A rotary pump stands in the bottom of a cabinet, under water fittings. It needs a tray beneath it that catches oil and water and reports a leak.

Datum: the middle of the tray's underside, x along the pump.
- The pump reaches from x −260 to +260 and is 175 mm wide. It stands on four rubber buffers, 30 mm across, at x ±130, y ±61. Their M6 studs pass through the tray and the floor into the frame.
- A leak sensor with an M16 body and a 23 mm head seals on the tray's floor at x −253, y 70. It trips under 2 mm of water.
- Separate end plates close the tray's two short ends.
- A splash hood joins the outside of the long sides and needs at least 15 mm of height there.
- Capacity at least 2 litres. Oil, water, cleaning alcohol.
- 20 needed each year.

Two litres under a pump 520 mm long and 175 mm wide sets the size. I make the tray 560 × 230 mm with sides 20 mm high, in 1.5 mm sheet. Inside that is 560 × 227 × 18.5 mm, or 2.3 litres, and about 26 mm shows on each side of the pump, where drips can be seen and wiped.

The body is a plain channel: laser-cut flat, then two bends. With the ends left to separate plates there are no corners to notch and fold.

304 stands the water and the alcohol, and welds to the end plates and the hood. The hood has about 17 mm of flat side to join, above the bend. Lapped straight onto the outside, it sheds water past the tray: what runs down the hood's sides lands on the cabinet's floor, where the sensor can't feel it. So I ask the hood's designer to make it 217 mm wide over its sides. It then stands inside the tray's, with a gap of 5 mm on each side through which this water falls into the tray. Four hooks over the tray's rim, one near each corner of the hood, join the two. Each is a U of 1.5 mm sheet, 20 mm wide, with 5 mm between its legs: one leg is welded to the hood, the other to the outside of the tray over 15 mm of height. The hook's round back turns the water that meets it back towards the hood. Along the hood, also of 1.5 mm sheet, 19.5 mm of floor is left to wipe on each side of the pump.

The stud holes are 6.6 mm and lie wholly under the 30 mm buffers. That hides them but doesn't seal them: from under a buffer on bare sheet, oil and water seep out round the stud, and a slow leak may never stand 2 mm deep. So each buffer stands on a flat nitrile washer, 30 mm across, 1 mm thick, with a 6 mm hole. The washers lift the pump by 1 mm, which its bellows hoses take up, and the buffers' 14 mm studs still reach 8.5 mm past the 3 mm floor. The sensor's hole is 16.5 mm, near one end, clear of the pump's feet. A film of 2 mm over the whole floor is a quarter of a litre, so it trips long before the tray is full.

The model, in build123d:

```python
"""Drip tray."""

from build123d import *

PUMP_BEAMS = (123, 383)
PUMP_X, PUMP_FEET = sum(PUMP_BEAMS) / 2, [(x, y) for x in PUMP_BEAMS for y in (-61, 61)]
TRAY = (560, 230, 20)
TRAY_T = 1.5
LEAK_SENSOR_AT = (0, 70)
LEAK_PROBE_D = 16
RIGHT = Vector(1, 0, 0)
BACK = Vector(0, 1, 0)
UP = Vector(0, 0, 1)
STANDING = (Align.CENTER, Align.CENTER, Align.MIN)
CUT = Mode.SUBTRACT
CLEAR = {3: 3.4, 4: 4.5, 5: 5.5, 6: 6.6, 8: 9, 10: 11, 12: 13}


def at(point, z=UP, x=None):
    """A place with its origin at point, its z along z and its x along x."""
    z = Vector(z).normalized()
    x = Vector(x) if x is not None else RIGHT if abs(z.X) < 0.9 else BACK
    return Location(Plane(point, x_dir=x - z * x.dot(z), z_dir=z))


def bosses(d, length, points=((0, 0, 0),), along=UP, mode=Mode.ADD):
    with Locations(*[at(p, along) for p in points]):
        Cylinder(d / 2, length, align=STANDING, mode=mode)


def holes(d, depth, points=((0, 0, 0),), along=UP):
    bosses(d, depth, points, along, CUT)


def folded(middle, t, width, plane):
    """Sheet of thickness t along a middle line, bent with an inside radius of t; width is centred on the plane."""
    with BuildSketch(plane) as section:
        with BuildLine():
            FilletPolyline(*middle, radius=1.5 * t)
        trace(line_width=t)
    extrude(section.sketch, width / 2, dir=plane.z_dir, both=True)


(length, width, high), t = TRAY, TRAY_T
with BuildPart() as tray:
    side = (width - t) / 2
    folded([(-side, high), (-side, t / 2), (side, t / 2), (side, high)], t, length, Plane.YZ)
    holes(CLEAR[6], t, [(x - PUMP_X, y) for x, y in PUMP_FEET])  # each is sealed by a nitrile washer 30 x 1 under its buffer
    holes(LEAK_PROBE_D + 0.5, t, [(LEAK_SENSOR_AT[0] - PUMP_X, LEAK_SENSOR_AT[1])])

result = tray.part
```
